On top of a survey boat's starboard mast sit a warning beacon and two small radio antennas. This part carries all three. Positions are from the mast's axis.

- Mast legs: two M6 holes, 48 mm to port and to starboard. Their heads bear from below, from 36 to 61 mm out and 24 mm fore and aft.
- Beacon: a 50 mm body hangs through; two M4 screws 37 mm fore and aft.
- Whip antenna: 1/4-36 SMA bulkhead connector, 78 mm to starboard.
- Stub antenna: the same connector, 36 mm to starboard and 36 mm aft.
- Connector nuts are tightened from below, clear of the legs.
- 100 N down at the middle or at the whip.
- Sun and salt spray; 20 a year.

Everything mounts through one level surface, so a flat plate is enough: 3 mm 5052-H32, laser-cut, deburred and anodised.

The base shape is a strip 220 × 48 mm with tapered ends, which reaches the legs' screws and the whip. A 92 mm disc is added round the 51 mm beacon hole, because the strip alone would be cut through. A lobe of 12 mm radius carries the stub antenna behind the leg's head, where its nut can be turned.

The weakest section runs fore and aft through the beacon's hole and its two screw holes, where 32 mm of width is left. With 100 N in the middle of the 96 mm between the leg screws, the moment is 2,400 N mm and the stress 50 MPa. At the whip the lever past the leg's head is 17 mm, which gives 24 MPa. The alloy yields near 190 MPa.

The model, in CadQuery:

```python
"""Beacon plate."""

import cadquery as cq


def across(x, *ys): return [(side * x, y) for y in ys for side in (-1, 1)]


def mirrored(half): return half + [(-x, *rest) for x, *rest in half[::-1]]


CLEAR = {3: 3.4, 4: 4.5, 5: 5.5, 6: 6.6, 8: 9}  # clearance holes by thread
THIN = 3
MAST_PLATE_BOLT = 48
MAST_PLATE, ANTENNA_X = (220, 48), 78
SMA_HOLE = 6.5
BEACON_BOSS, BEACON_BOLT_Y, BEACON_DISC, T_ANTENNA_AT = 50, 37, 92, (-36, 36)


def mast_strip():
    a, b = MAST_PLATE[0] / 2, MAST_PLATE[1] / 2
    return (
        cq.Workplane("XY")
        .polyline(mirrored([(a - 40, -b), (a, -8), (a, 8), (a - 40, b)]))
        .close()
        .extrude(THIN)
        .edges("|Z and (<Y or >Y)")
        .fillet(20)
        .edges("|Z and (<X or >X)")
        .fillet(6)
    )


BEACON_BOLTS = [(0, -BEACON_BOLT_Y), (0, BEACON_BOLT_Y)]

plate = (
    mast_strip()
    .union(cq.Workplane("XY").circle(BEACON_DISC / 2).extrude(THIN))
    .union(cq.Workplane("XY").center(*T_ANTENNA_AT).circle(12).extrude(THIN))
)
for d, places in (
    (BEACON_BOSS + 1, [(0, 0)]),
    (CLEAR[4], BEACON_BOLTS),
    (CLEAR[6], across(MAST_PLATE_BOLT, 0)),
    (SMA_HOLE, [(-ANTENNA_X, 0), T_ANTENNA_AT]),
):
    plate = plate.cut(cq.Workplane("XY").pushPoints(places).circle(d / 2).extrude(THIN))

result = plate
```
